- The upper skin of a combat robot's left claw, closing a welded box; it faces hammers and saws.
- Datum in the plane of the face: inner end of the fold, x along the fold, y up the slope. The fold runs to (182, 0), where a flat top plate ends. The face slopes down from it by 10.8°.
- Walls to be welded under its edges meet at (-107, -322), at the blunt tip (-183, -405) to (-180, -410), and at (-22, -344).
- A round pad of 64 mm for a ball support sits on it at (-58, -318), with a spigot of 38 mm, 2.5 mm long. It brings 1 kN.
- A 3 kN blow under the tip puts about 7 kN along the face near y = -254, where it is some 105 mm wide.
- The robot is close to its weight limit.
- Needed: one a year.

This skin is mostly armour, so it is 3 mm wear steel of 450 HB, laser cut flat and painted after welding.

Weight is short, so three holes of 74, 56 and 50 mm follow the claw toward its tip. They take out about 0.2 kg. The 50 mm hole is the one to check: 105 less 50 mm leaves 55 mm of width, and 7 kN over 55 × 3 mm is about 42 MPa. Its rim stays 13 mm clear of the ball pad.

The pad's spigot drops into a 38.4 mm hole, which places the pad for welding.

At the fold, a square-cut edge on a 10.8° slope leans 0.57 mm over the thickness. The edge is therefore set back 0.77 mm, which leaves a 0.2 mm gap to the top plate. The other edges follow the walls. Four 6 mm holes complete the face.

CAD program (OpenSCAD, mm):

```openscad
// Left claw face, from the brief's datum. z runs down into the claw: the outer face, which takes the ball pad, is z = 0.

$fn = 96;

ROOT_IN = [265, -130];  // the claw's faces slope from the fold between these
ROOT_OUT = [420, -35];
KNEE_IN = [339, -456];
KNEE_OUT = [423, -430];
POINT = [314, -578];  // where the tip facets would meet
CLAW_SLOPE = 10.8;
SKIN = 3;
WELD_GAP = 0.2;
CLAW_HOLES = [[[345, -158], 74], [[362, -258], 56], [[372, -357], 50]];
CLAW_SMALL_D = 6;
CLAW_SMALL_HOLES = [[331, -238], [384, -227], [392, -290], [346, -302]];
BALL_AT = [379, -426];
PAD_SPIGOT_D = 38;

function polar(r, angle, about = [0, 0]) = about + r * [cos(angle), sin(angle)];

function bearing_of(p, q) = atan2(q[1] - p[1], q[0] - p[0]);

FOLD = bearing_of(ROOT_IN, ROOT_OUT);

// A point of the plan on the sloping claw face: along the fold, and up the slope.
function on_claw(p) =
    let (q = polar(norm(p - ROOT_IN), bearing_of(ROOT_IN, p) - FOLD))
    [q[0], q[1] / cos(CLAW_SLOPE)];

// Two walls that meet at an outside corner end so far short of it: their inner edges touch, and the weld fills the vee.
function open_corner(before, corner, after) =
    SKIN * tan((bearing_of(corner, after) - bearing_of(before, corner)) / 2);

AT_POINT = open_corner(KNEE_IN, POINT, KNEE_OUT);
TIP_INNER_END = polar(AT_POINT, bearing_of(POINT, KNEE_IN), POINT);
TIP_OUTER_START = polar(AT_POINT, bearing_of(POINT, KNEE_OUT), POINT);
FACE_LEAN = SKIN * tan(CLAW_SLOPE);  // a square cut through a claw face leans so far in the plan

outline = [for (p = [ROOT_IN, KNEE_IN, TIP_INNER_END, TIP_OUTER_START, KNEE_OUT, ROOT_OUT]) on_claw(p)];

module hole(d, at) {
    translate(on_claw(at)) circle(d = d);
}

linear_extrude(height = SKIN)
    difference() {
        polygon([for (p = outline) [p[0], min(p[1], -FACE_LEAN - WELD_GAP)]]);
        for (h = CLAW_HOLES) hole(h[1], h[0]);
        hole(PAD_SPIGOT_D + 2 * WELD_GAP, BALL_AT);
        for (p = CLAW_SMALL_HOLES) hole(CLAW_SMALL_D, p);
    }
```
